The lid of a glove box lies on a slope and closes at its lower edge on a cross rail. The same rail holds the top of the front pane.

- Datum: the outer bend line, where front and slope meet at 140° between their outer faces.
- Ends: 1705 mm between corner pieces, whose plugs enter the rail by 22 mm. The neighbouring side bars start 33 mm from the bend line on both faces and are 20 mm deep.
- Front pane: 5 mm thick in a rubber lining, centred 5 mm behind the front face, top edge 37 mm below the bend line.
- Lid: ten steel strikers, 10 mm wide, are stuck on the slope 6 mm from the bend line. The lid's seal presses 13 to 15 mm from it and needs a smooth, flat face.
- Large equipment passes over the rail, so the rail itself may not rise above the slope face.
- Ten magnets of 12 N can pull 120 N away from the slope.
- 1 mbar inside, -20 to +70 °C; 100 a year.

The rail needs a 140° bend, a groove and a flat sealing face along 1705 mm. Extrusion gives all three in one section of 6063-T6. It is then sawn and anodised, with no holes to leak.

The section is a closed bent tube, 20 mm deep with 1.5 mm walls. A closed tube resists twisting when the magnets pull on the slope near its outer edge. Both faces run 33 mm from the bend, to meet the side bars.

Only the front face continues into a groove. Its two lips are 12 mm deep and 7 mm apart, so they reach 45 mm below the bend and hold 8 mm of the pane, with 4 mm above it for growth.

The slope side has no pane and so no lips. Its face stays flat for the strikers, which cover 1 to 11 mm, and for the seal at 13 to 15 mm. A groove here would also take 12 mm from the opening. The bend is rounded to R1.5, which leaves the strikers fully on the flat.

The part in CadQuery (millimetres):

```python
"""Knee rail."""

from math import cos, radians, sin, tan
import cadquery as cq

WIDTH = 1745
SLOPE = 50
CORE = 20
LIP = 12
EDGE_R = 1.5
WALL, GROOVE = 1.5, 7
KNEE = (90 + SLOPE, 33)
RAIL_L = WIDTH - 2 * CORE


def kite(angle, arm, inset=0):
    """The tube of a frame bar, or what lies inset within it."""
    a = radians(angle)
    low, high, end = inset, CORE - inset, arm - inset
    return [
        (low / tan(a / 2), low),
        (end, low),
        (end, high),
        (high / tan(a / 2), high),
        (end * cos(a) + high * sin(a), end * sin(a) - high * cos(a)),
        (end * cos(a) + low * sin(a), end * sin(a) - low * cos(a)),
    ]


angle, arm = KNEE
length = RAIL_L
base = cq.Workplane("XY", origin=(0, 0, -length / 2))

tube = (
    base.polyline(kite(angle, arm)).close().extrude(length)
    .edges("|Z").edges(cq.selectors.NearestToPointSelector((0, 0, 0))).fillet(EDGE_R)
)
core = base.polyline(kite(angle, arm, WALL)).close().extrude(length)

# the die rounds their tips to R0.4
lips = (
    base.pushPoints([(arm, 0), (arm, WALL + GROOVE)])
    .rect(LIP, WALL, centered=False)
    .extrude(length)
)

result = tube.union(lips).cut(core)
```
